One backbone must carry everything heavy in a free-flooding towed sonar body, lie between its half shells (flanges 490 wide, nose at x 1,448) and steady the tail in seawater at 5 knots. Positions are x/y in mm from its stern edge and centreline: M10 shell bolts pass at 170/±158, 1,235/±204 and 1,429/0, M8 tow-bracket screws, lifting 7.1 kN, at 549, 729, 909 and 1,089/±223, and other M8 screws at 360/±152, 1,015/±92, 1,260/±55, 75/0 and 100/0; into it thread M10 at 500 and 860/±118, M8 at 450 and 815/±125, 1,160/±135, 1,190/±145 and four at 45° on a 224 circle about 1,140/0, M6 at 1,310/±60 and 760/±152, M4 at 320/-149.5 and 178/59.5. A 190 bottle, axis 54 above the top, spans x 360 to 1,000 plus 66 of plugs astern, its saddles at x 500 and 860 reach down through the plate, 202 wide with 4.5 fillets under their ears, a 194 projector crosses at 1,140/0, width may reach 850, and 25 are needed yearly.

Everything bolts to one level, so a flat plate does the whole job. I take 12 mm 6061-T6: it resists seawater once coated, and gives the M10 threads 12 mm of depth, 1.2 diameters.

The laser cuts outline and openings. The router then rounds the outer edges to 4 mm for the flow, and the holes are drilled and tapped.

The plate follows the shell flanges 2 mm proud and widens to 740 mm at the stern, so the tailplanes need no joint of their own. The bottle's window is 814 × 212 mm. It ends 4 mm ahead of the bottle, leaves 28 mm on each side where the bottle dips to the plate's top and 5 mm beside the saddles, just clear of their 4.5 mm fillets, and gives the leads 104 mm behind the plugs to turn in. A 200 mm hole passes the projector with 3 mm all round. Eight 50 mm holes let water run between the halves. Beside the window each strip is 141 mm wide at its narrowest, or 91 mm net at a flood hole.

CAD program (CadQuery, mm):

```python
"""Wing plate."""

import math
import cadquery as cq

SPAN = 740
CLEAR = {3: 3.2, 5: 5.5, 6: 6.6, 8: 9, 10: 11}
SIDES = (-1, 1)  # starboard, port
FLANGE_R = 245
FLANGE_NOSE = (1100, 1, ((405, 20), (370, 40)))
FLANGE_BOLTS = [(170, -158), (170, 158), (1235, -204), (1235, 204), (1429, 0)]
FOOT_HOLES = (-85, -20, 85)
FORE_FOOT, AFT_FOOT = (1035, 92), (445, 40)
FRAME_X = AFT_FOOT[0] + FOOT_HOLES[0]
FRAME_LEG_Y = 152
BLOCK_SCREW_XS = (75, 100)
PLATE_T = 12
PLATE_EDGE = 4
PLATE_PROUD = 2
WING_TIP_R, WING_TIP_X, WING_EDGE_R, WING_SWEEP, WING_ROOT_R = 100, 130, 700, 26, 300
BOTTLE_WINDOW = (597, 814, 212, 25)  # x, length, width, corner radius
PROJECTOR_HOLE = 200
FLOOD_HOLES, FLOOD_D = [(x, s * 152) for x in (410, 590, 690, 950) for s in SIDES], 50
BRACKET_X = 819
BRACKET_Y = 243
BRACKET_SCREWS, BRACKET_SCREW_IN = (-270, -90, 90, 270), 20
CLIP_SCREW = 11.5
TOW_RUN_Y = -138
OPTION_RUN_Y = 48
PLATE_ANODES = [(760, side * 152) for side in SIDES]
SADDLE_XS = (500, 860)
STUD_Y = 118
PROJECTOR_X = 1140
POST_PCD = 224
TRANSFORMER_X = 1310
TRANSFORMER_EARS = 60
BAFFLE_X = 660
BAFFLE_POSTS = [(x, s * 125) for x in (-210, 155) for s in SIDES]
TRIM_X = 1275
TRIM_HOLES = [(-15, side * 55) for side in SIDES]
UPPER_FLOAT = (1026, 197, 190, [(1190, side * 145) for side in SIDES])
LOWER_FLOAT = (1044, 181, 150, [(1160, side * 135) for side in SIDES])


def sin(degrees):
    return math.sin(math.radians(degrees))


def cos(degrees):
    return math.cos(math.radians(degrees))


def circle_of(diameter, count, start=0):
    return [(diameter / 2 * cos(start + 360 * k / count), diameter / 2 * sin(start + 360 * k / count)) for k in range(count)]


def arcs_of(end, half):
    """The arcs of one end, from the parallel body to the tip: centre, radius, and the slopes at which each starts and stops."""
    (x, way, given), r, slope, arcs = end, half, 0, []
    for radius, sweep in (*given, (None, None)):
        if radius is None:
            radius, sweep = r / cos(slope), 90 - slope
        centre = (x - way * radius * sin(slope), r - radius * cos(slope))
        arcs.append((centre, radius, way * slope, way * (slope + sweep)))
        slope += sweep
        x, r = centre[0] + way * radius * sin(slope), centre[1] + radius * cos(slope)
    return arcs


def bracket_screw_spots():
    return [(BRACKET_X + x, side * (BRACKET_Y - BRACKET_SCREW_IN)) for side in SIDES for x in BRACKET_SCREWS]


def wing_outline():
    """The port half of the outline, closed along the centreline."""
    half = FLANGE_R + PLATE_PROUD
    shoulder = (WING_TIP_X + WING_EDGE_R * sin(WING_SWEEP), SPAN / 2 - WING_EDGE_R * (1 - cos(WING_SWEEP)))
    run = (shoulder[1] - half - WING_ROOT_R * (1 - cos(WING_SWEEP))) / sin(WING_SWEEP)
    swept = (shoulder[0] + run * cos(WING_SWEEP), shoulder[1] - run * sin(WING_SWEEP))
    root = (swept[0] + WING_ROOT_R * sin(WING_SWEEP), half)
    outline = (
        cq.Workplane("XY")
        .moveTo(0, 0)
        .lineTo(0, SPAN / 2 - WING_TIP_R)
        .tangentArcPoint((WING_TIP_R, SPAN / 2), relative=False)
        .lineTo(WING_TIP_X, SPAN / 2)
        .tangentArcPoint(shoulder, relative=False)
        .lineTo(*swept)
        .tangentArcPoint(root, relative=False)
        .lineTo(FLANGE_NOSE[0], half)
    )
    for (cx, cr), radius, start, stop in arcs_of(FLANGE_NOSE, FLANGE_R):
        middle, end = [
            (cx + (radius + PLATE_PROUD) * sin(a), cr + (radius + PLATE_PROUD) * cos(a))
            for a in ((start + stop) / 2, stop)
        ]
        outline = outline.threePointArc(middle, end)
    return outline.close()


STUD_SPOTS = [(x, side * STUD_Y) for x in SADDLE_XS for side in SIDES]
BAFFLE_SPOTS = [(BAFFLE_X + x, y) for x, y in BAFFLE_POSTS]
PROJECTOR_SPOTS = [(PROJECTOR_X + x, y) for x, y in circle_of(POST_PCD, 4, 45)]
TRANSFORMER_SPOTS = [(TRANSFORMER_X, side * TRANSFORMER_EARS) for side in SIDES]
FRAME_SPOTS = [(FRAME_X, side * FRAME_LEG_Y) for side in SIDES]
PILLAR_SPOTS = [(FORE_FOOT[0] + FOOT_HOLES[1], side * FORE_FOOT[1]) for side in SIDES]
BLOCK_SPOTS = [(x, 0) for x in BLOCK_SCREW_XS]
TRIM_SPOTS = [(TRIM_X + x, y) for x, y in TRIM_HOLES]
WING_HOLES = {10: FLANGE_BOLTS, 8: bracket_screw_spots() + FRAME_SPOTS + PILLAR_SPOTS + BLOCK_SPOTS + TRIM_SPOTS}
TOW_CLIP, OPTION_CLIP = (320, TOW_RUN_Y, -1), (178, OPTION_RUN_Y, 1)
WING_THREADS = {10: STUD_SPOTS, 8: BAFFLE_SPOTS + PROJECTOR_SPOTS + UPPER_FLOAT[-1] + LOWER_FLOAT[-1], 6: TRANSFORMER_SPOTS + PLATE_ANODES, 4: [(x, y + side * CLIP_SCREW) for x, y, side in (TOW_CLIP, OPTION_CLIP)]}

window_x, window_length, window_width, window_r = BOTTLE_WINDOW
window = (
    cq.Workplane("XY")
    .box(window_length, window_width, PLATE_T, centered=(True, True, False))
    .edges("|Z")
    .fillet(window_r)
    .translate((window_x, 0, 0))
)

plate = (
    wing_outline()
    .extrude(PLATE_T)
    .mirror("XZ", union=True)
    .faces("|Z")
    .edges()
    .fillet(PLATE_EDGE)
    .cut(window)
)
for d, spots in (
    (PROJECTOR_HOLE, [(PROJECTOR_X, 0)]),
    (FLOOD_D, FLOOD_HOLES),
    *((CLEAR[size], spots) for size, spots in WING_HOLES.items()),
    *WING_THREADS.items(),
):
    plate = plate.faces(">Z").workplane(origin=(0, 0, 0)).pushPoints(spots).hole(d)

result = plate
```
